We need the two fore-and-aft members at the bottom of a seabed camera frame, four a year. Each fits between two cross members of 25.4 mm square section whose facing sides are 609.6 mm apart.

Measured from the front end, along the middle of the top face:
- three uprights, 25.4 mm square, stand at 96.6, 241.6 and 329.6 mm; each has an M6 thread 22 mm deep up its lower end;
- joining plates have holes for M6 at 12.7 and 38.1 mm from both ends;
- a corner gusset has one at 67.9 mm, and a guide block one at 281.6 mm.

Underneath, feet sit at 70.6 and 494.6 mm, and a boom plate has holes at 12.7 and 38.1 mm.

A hard set-down on deck puts about 950 N on each member between its feet. It works in seawater. Crews must be able to move or replace the attached parts at sea with hand tools.

Ten attachments on two faces, to be moved or replaced at sea, point to T-slot profile: sliding nuts take a screw anywhere along it. I use 25.4 mm square 6063-T6, flush with its neighbours, sawn to 609.6 mm and anodised against seawater.

Only the uprights need holes, because their screws run up from below into the threaded ends. Three 6.4 mm cross holes at 96.6, 241.6 and 329.6 mm pass an M6. They run down the middle of the 6.5 mm slots, so they take metal only from the core, where bending stress is low.

With 950 N midway between feet 424 mm apart, the moment is 950 × 0.424 / 4 = 101 N·m. The section modulus is about 1,520 mm³, so the stress is 66 MPa, well below the alloy's yield. The rail's own ends need no threads, since the plates hold them.

CAD program (CadQuery, mm):

```python
"""Keel rail: z runs aft from the middle of its front end, and x points up."""

import cadquery as cq

BAR = 25.4
BAR_CORNER = 2
SLOT_W, SLOT_LIP, SLOT_ROOM, SLOT_WALL, SLOT_DEEP = 6.5, 2.2, 14.8, 1.6, 7.9
CORE_D = 5  # tap drill of M6
CROSS_HOLE = 6.4
RAIL_L = 24 * BAR
UPRIGHT_Y = (122, 267, 355)

KEEL_RAIL_HOLES = [y - BAR for y in UPRIGHT_Y]

h, room = BAR / 2, SLOT_ROOM / 2
floor = room - (SLOT_DEEP - SLOT_LIP - SLOT_WALL)
slot = [
    (SLOT_W / 2, h),
    (SLOT_W / 2, h - SLOT_LIP),
    (room, h - SLOT_LIP),
    (room, h - SLOT_LIP - SLOT_WALL),
    (floor, h - SLOT_DEEP),
]

bar = (
    cq.Workplane("XY")
    .rect(BAR, BAR)
    .extrude(RAIL_L)
    .edges("|Z")
    .fillet(BAR_CORNER)
    .faces(">Z")
    .workplane()
    .hole(CORE_D)
)

t_slot = (
    cq.Workplane("XY")
    .polyline(slot + [(-x, y) for x, y in reversed(slot)])
    .close()
    .extrude(RAIL_L)
)
for i in range(4):
    bar = bar.cut(t_slot.rotate((0, 0, 0), (0, 0, 1), 90 * i))

cross_holes = (
    cq.Workplane("YZ")
    .pushPoints([(0, z) for z in KEEL_RAIL_HOLES])
    .circle(CROSS_HOLE / 2)
    .extrude(BAR / 2, both=True)
)

result = bar.cut(cross_holes)
```
